- The moving jaw of a pruner, for green branches up to 35 mm.
- Datum: centre bolt axis; x forward, z up, blade shut.
- Centre bolt: 10 mm shank, plain for 6.5 mm below a 20 mm flange. The blade swings 57° upwards from shut.
- Hook: the blade's back slides on its flat face. The hook's cutting edge is a 37 mm radius hollow centred at (55, 4.7), running on to a tip at about (81, −25). The blade must pass it along its whole length.
- Pull: two links on a 5.98 mm bolt at (−33, −51), with 5.4 mm between them.
- Room: a fixed flange in the blade's own plane begins 45 mm behind the datum. The tail moves up to 2.5 mm towards it beyond shut.
- Load: 4.2 kN backwards at the link bolt, 210 N m about the datum.
- Wet wood, sap and grit; 20,000 a year, resharpened by users.

The links leave 5.4 mm, so the blade is 5 mm thick. I forge it in O1 tool steel and harden it to about 58 HRC, to hold an edge in dirty wood. Faces, bore and bevel are ground after hardening, and the edge is honed last, after coating.

The edge is a convex arc of 49 mm radius. It bites over a short length first and overlaps the hook by about 3 mm at the tip. The blade runs on to x = 81.7, just past the hook's tip: one that ended 10 mm sooner would stop some 9 mm short of it and leave wood there uncut. Both bevels follow the arc to the tip. The back stays flat against the hook, so only the front is bevelled: 17.5° over some 14 mm for easy entry, then 28° at the edge for strength.

The tail drops from the hub and turns back to the link hole. It ends 39 mm behind the bolt, 3.5 mm short of the flange at the end of its travel. The tail's neck is 9.6 mm wide at its narrowest. Bending is worst just above, where it is about 11 mm wide, and reaches some 550 MPa, well within hardened O1. The bore is 10.1 mm, for 0.1 mm of play on the bolt.

The part in CadQuery (millimetres):

```python
"""Blade, lying on the face that slides on the hook: y here is the brief's z, and z runs from that face to the bevelled front."""

import math
import cadquery as cq

FORGE_DRAFT = 5
EDGE_R = 1.5
PIN_HOLE_D = 6.1
CENTRE_Z = 51
TAIL_REACH = 33
BLADE_T = 5
CUTTING_R, BEVEL_ARC = 49, 110
BLADE = [(-20.5, 20.5, 19.5), (-21, -20, 80), (-24.5, -45, 9), (-39, -45, 5.5), (-39, -57, 5.5), (-23.5, -57, 10), (4.5, -12, 7),
         (42, -58.4, CUTTING_R), (82, -26.5, 2.2), (78, -13, 10), (36, -3, 70), (10, 20.5, 19)]  # the tip passes the hook's, at x = 81
BEVELS, EDGE_LAND = [(17.5, 0.4), (28, 0)], 0.05  # angle and height at the edge: the main bevel, the honed one
BLADE_BORE = 10.1


def slope(degrees):
    return math.tan(math.radians(degrees))


def corner_arc(corners, i):
    """The start, middle, end and centre of a rounded corner."""
    before, corner, after = (cq.Vector(*corners[j % len(corners)][:2]) for j in (i - 1, i, i + 1))
    radius = corners[i][2]
    u, v = (corner - before).normalized(), (after - corner).normalized()
    half_turn = u.getAngle(v) / 2
    reach = radius * math.tan(half_turn)
    inward = (v - u).normalized()
    centre = corner + inward * (radius / math.cos(half_turn))
    return corner - u * reach, centre - inward * radius, corner + v * reach, centre


def outline(corners):
    """A closed ring of rounded corners."""
    ring = cq.Workplane("XY")
    for i in range(len(corners)):
        start, middle, end, _ = corner_arc(corners, i)
        ring = ring.lineTo(start.x, start.y) if i else ring.moveTo(start.x, start.y)
        ring = ring.threePointArc((middle.x, middle.y), (end.x, end.y))
    return ring.close()


def cutting_arc():
    """The cutting edge's centre, and the direction from there to its heel."""
    i = [c[2] for c in BLADE].index(CUTTING_R)
    start, _, _, centre = corner_arc(BLADE, i)
    heel = start - centre
    angle = math.atan2(heel.y, heel.x) + math.radians(1)
    return centre, cq.Vector(math.cos(angle), math.sin(angle), 0)


def bevel(angle, height):
    """What lies above a bevel, from the heel on past the tip."""
    centre, heel = cutting_arc()
    top = BLADE_T + 1
    return (
        cq.Workplane(cq.Plane(origin=centre, xDir=heel, normal=heel.cross(cq.Vector(0, 0, 1))))
        .polyline([(CUTTING_R + 2, height - 2 * slope(angle)), (CUTTING_R + 2, top), (CUTTING_R - (top - height) / slope(angle), top)])
        .close()
        .revolve(BEVEL_ARC, (0, 0, 0), (0, 1, 0))
    )


blade = outline(BLADE).extrude(BLADE_T, taper=FORGE_DRAFT).faces(">Z").edges().fillet(EDGE_R)
for angle, height in BEVELS:
    blade = blade.cut(bevel(angle, height + EDGE_LAND))

holes = (
    cq.Workplane("XY")
    .circle(BLADE_BORE / 2)
    .moveTo(-TAIL_REACH, -CENTRE_Z)
    .circle(PIN_HOLE_D / 2)
    .extrude(2 * BLADE_T, both=True)
)

result = blade.cut(holes)
```
